- Keeps a strapped-down 260 g battery from sliding on a quadcopter's top plate, and cushions it.
- Pull-outs reach 75 m/s², pressing the battery down.
- The plate is flat, about 45 mm at its widest under the battery, with seven lightening windows that should stay open.
- Datum: controller stack's centre, y to the tail. Two button-head screws stand on the plate at (±15, 30.3) mm, heads 5.7 mm across and 1.65 mm high. The battery mustn't rest on them.
- An action camera's mount ends at y = -27 mm on both sides, leaving the middle free.
- At the tail, two more such screws stand at (±16.2, 78) mm. Two slots for the antenna's cable ties, 1.9 mm wide, run between end centres at (±9, 73.2) and (±10.4, 75.6) mm, and must stay open.
- Outdoor use, wet grass and dust. 500 a year.

The screw heads set the thickness: at 1.65 mm high they call for a 2 mm pad, which holds the battery about 0.35 mm clear before the rubber squeezes. Notches in the pad's sides, rounded to a 6.5 mm circle, clear the 5.7 mm heads.

EPDM rubber stands weather and grips. The load is only 0.26 × 75 = 19.5 N, so the face matters more than the bulk. Grooves 0.3 mm wide and deep run both ways at 45 degrees, 1.4 mm apart, and leave small diamonds that bite in every direction and give water somewhere to go.

The laser engraves the grooves and then cuts windows and outline, so there's no die to pay for at this volume. The pad is about 102 mm long, repeats the plate's windows, and narrows to a point in front to pass between the mount's feet. An adhesive back holds it.

The cable-tie slots, which begin at y = 72.25 mm, set the pad's back edge: it runs straight across at y = 71.5 mm, 0.75 mm short of them. An edge at y = 74.7 mm would still clear the tail screws' heads, but would cover more than half of each slot.

The model, in build123d:

```python
"""Battery pad."""

from build123d import *
from build123d import SkipClean

PAD_T = 2
WAIST_POST = (15, 30.3)
DIAMOND_WINDOW = [(0, 17.5, 2.5), (5.8, 27.3, 3), (0, 44.3, 1.7)]
SIDE_WINDOWS = [[(4.5, 46.5, 3), (9.3, 39, 0.9), (9.3, 68, 0.9), (4.5, 62.3, 2)],
                [(4.4, -0.7, 3), (11.5, -8.6, 0.9), (11.7, 6, 20), (15.6, 17, 2.5), (11.2, 23, 1.5), (4.4, 11.8, 6)],
                [(4.3, -24.8, 0.9), (13, -19.7, 0.9), (4.3, -6.5, 0.9)]]
BATTERY_PAD = [(0, -32.6, 5), (9, -24.3, 14), (18.3, -21.6, 4), (20.8, -15.8, 6), (18.8, -5, 30), (19.4, 8.5, 18), (23.2, 17, 5), (20.2, 24, 8), (19, 27.3, 1.5),
               (12.1, 27.9, 2.5), (12.1, 34, 3), (17.2, 36.8, 2), (16, 44, 20), (16, 71.5, 6.5)]  # the back edge stays clear of the cable-tie slots
PAD_RELIEF_D = 6.5  # clears the waist screws' heads
KNURL_PITCH, KNURL_W, KNURL_DEPTH = 1.4, 0.3, 0.3  # grooves at 45 degrees both ways
KNURL_REACH, KNURL_CRUMB = 200, 0.2  # a groove's length; the least area of a diamond at an edge


def outline(corners):
    """A face through (x, y, radius) corners."""
    with BuildSketch() as face:
        with BuildLine():
            FilletPolyline(*[c[:2] for c in corners], radius=[c[2] for c in corners], close=True)
        make_face()
    return face.sketch


def left(corners):
    return [(-x, y, r) for x, y, r in corners[::-1]]


def whole(half):
    """The corners of a symmetric outline, from its right half."""
    return half + left([c for c in half if c[0]])


def pairs(*places):
    return [(side * x, y) for x, y in places for side in (1, -1)]


def deck_windows():
    with BuildSketch() as windows:
        add(outline(whole(DIAMOND_WINDOW)))
        for corners in SIDE_WINDOWS:
            add([outline(corners), outline(left(corners))])
    return windows.sketch


def pad_face():
    with BuildSketch() as face:
        add(outline(whole(BATTERY_PAD)))
        add(deck_windows(), mode=Mode.SUBTRACT)
        with Locations(*pairs(WAIST_POST)):
            Circle(PAD_RELIEF_D / 2, mode=Mode.SUBTRACT)
    return face.sketch


def grooved(face, heading):
    """What one set of grooves leaves of a face."""
    box = face.rotate(Axis.Z, -heading).bounding_box(optimal=False)
    lines = range(round(box.min.Y / KNURL_PITCH), round(box.max.Y / KNURL_PITCH) + 1)
    groove = Face.make_rect(KNURL_REACH, KNURL_W)
    return face.cut(*[groove.moved(Rot(0, 0, heading) * Pos(0, k * KNURL_PITCH, box.center().Z)) for k in lines]).faces()


face = pad_face().face().moved(Pos(0, 0, PAD_T - KNURL_DEPTH))
with SkipClean():
    diamonds = [d for strip in grooved(face, 45) for d in grooved(strip, -45) if d.area > KNURL_CRUMB]
with SkipClean(), BuildPart() as part:
    extrude(face, amount=PAD_T - KNURL_DEPTH, dir=(0, 0, -1))
    add([Solid.extrude(d, (0, 0, KNURL_DEPTH)) for d in diamonds], clean=False)

result = part.part
```
